- Job: one side of an open-frame underwater vehicle, and its foot on the ground. 600 a year.
- Datum: y aft from midships, z up from the ground.
- M5 screws from the frame's cross plates: y ±50 and ±164 at z 179.35; y ±145 at z 32.35.
- A vertical thruster hangs on the inner face by four M3 screws: y ±9, z 175 and 209. It pushes 38 N.
- A lamp hangs by one M5 screw at y -191; its height must be adjustable from z 96 to 162.
- Two thrusters draw water through the plate at 45°. The axes of their 78 mm intakes meet the plate's inner face at y ±66, z 120.
- Parts to be guarded reach from z 10 to z 251, and to y ±198.
- Sea water; the vehicle weighs 12 kg in air. The frame should add no weight under water. Hands and tether rub on the edges.

HDPE is lighter than water and does not corrode, so the plate costs no foam. It is routed from 12.7 mm sheet.

The outline is 414 mm long and 254 mm high, which covers the fairings' ends and, between z 10 and 251, everything out to y ±198. The camera's dome, the lamps and the gripper reach further forward, to about y -227, -236 and -377, so the plate does not guard them against a knock from ahead. At 45° a 78 mm intake needs an opening 110 mm long, so the two reach from y -121 to 121 and from z 81 to 159. One window from z 49 to 169 leaves both free. It also leaves a rail 53 mm deep above it, up to the next window, for the thruster and the upper frame screws.

The lamp's screw runs in a vertical slot 5.4 mm wide, with 66 mm of travel. Three level slots near the foot take further M5 screws. A curved one in the upper bow corner does not: the fairing stands only 1.9 to 3.6 mm behind it, and an M5 nut is 4.7 mm high. No need rests on that slot, so it should be left out before the plate is made. All edges of the outline and windows have R2 on both faces, so that they do not chafe the tether or cut hands.

The part in build123d (millimetres):

```python
"""Side plate, drawn flat: x is the brief's y (aft from midships), y is its z (up from the ground), and z runs through the thickness."""

from build123d import *

PLATE = 12.7  # half-inch HDPE
HALF_LENGTH, HEIGHT, EDGE_R = 207, 254, 2
SIDE_RIM = [(-193, 0, 42), (193, 0, 42), (HALF_LENGTH, 110, 400), (HALF_LENGTH, HEIGHT, 42), (-HALF_LENGTH, HEIGHT, 42), (-HALF_LENGTH, 110, 400)]
SIDE_WINDOWS = [
    [(-167, 49, 26), (170, 49, 26), (180, 169, 24), (-177, 169, 24)],
    [(-66, 222, 10), (66, 222, 10), (77, 243, 7), (-77, 243, 7)],
    [(-196, 190, 3), (-178, 214, 25), (-155, 222, 6), (-153, 243, 5), (-196, 243, 27)],
    [(130, 223, 7), (165, 223, 40), (197, 203, 6), (197, 243, 25), (120, 243, 6)],
]
SLOT = 5.4  # takes an M5 screw
LAMP_Y = -191
LAMP_SLOT = (96, 162)
RAIL_SLOTS, RAIL_SLOT_Z, RAIL_SLOT_LENGTH = (-79, 11, 101), 19, 66
CORNER_SLOT = [(-174, 195), (-160, 206), (-142, 212)]
FLOOR_Z = 26
FLOOR_SCREW_Y = 145
DECK_Z, DECK_SCREW_Y = 173, (50, 164)
PAD_X = 9
PAD_Z = (9, 43)
LIFT_Z = 166
CLEAR = {2: 2.4, 2.5: 2.9, 3: 3.4, 4: 4.5, 5: 5.5}


def outline(points):
    """A polygon of (x, y, radius) corners."""
    with BuildSketch() as s:
        turn = sum(a[0] * b[1] - a[1] * b[0] for a, b in zip(points, [*points[1:], points[0]]))
        Polygon(*[p[:2] for p in (points if turn > 0 else points[::-1])], align=None)
        for x, y, r in points:
            if r:
                fillet(s.vertices().sort_by_distance((x, y, 0))[0], r)
    return s.sketch


LIFT_HOLES = [(y, LIFT_Z + z) for y in (-PAD_X, PAD_X) for z in PAD_Z]
FRAME_HOLES = [(s * y, DECK_Z + PLATE / 2) for s in (-1, 1) for y in DECK_SCREW_Y] + [(s * FLOOR_SCREW_Y, FLOOR_Z + PLATE / 2) for s in (-1, 1)]

with BuildPart() as p:
    extrude(outline(SIDE_RIM), PLATE)
    for window in SIDE_WINDOWS:
        extrude(outline(window), PLATE, mode=Mode.SUBTRACT)
    fillet(p.edges().group_by(Axis.Z)[0] + p.edges().group_by(Axis.Z)[-1], EDGE_R)
    with BuildSketch():
        with Locations((LAMP_Y, sum(LAMP_SLOT) / 2)):
            SlotCenterToCenter(LAMP_SLOT[1] - LAMP_SLOT[0], SLOT, rotation=90)
        with Locations([(y, RAIL_SLOT_Z) for y in RAIL_SLOTS]):
            SlotOverall(RAIL_SLOT_LENGTH, SLOT)
        SlotArc(Edge.make_three_point_arc(*CORNER_SLOT), SLOT)
        with Locations(FRAME_HOLES):
            Circle(CLEAR[5] / 2)
        with Locations(LIFT_HOLES):
            Circle(CLEAR[3] / 2)
    extrude(amount=PLATE, mode=Mode.SUBTRACT)

result = p.part
```
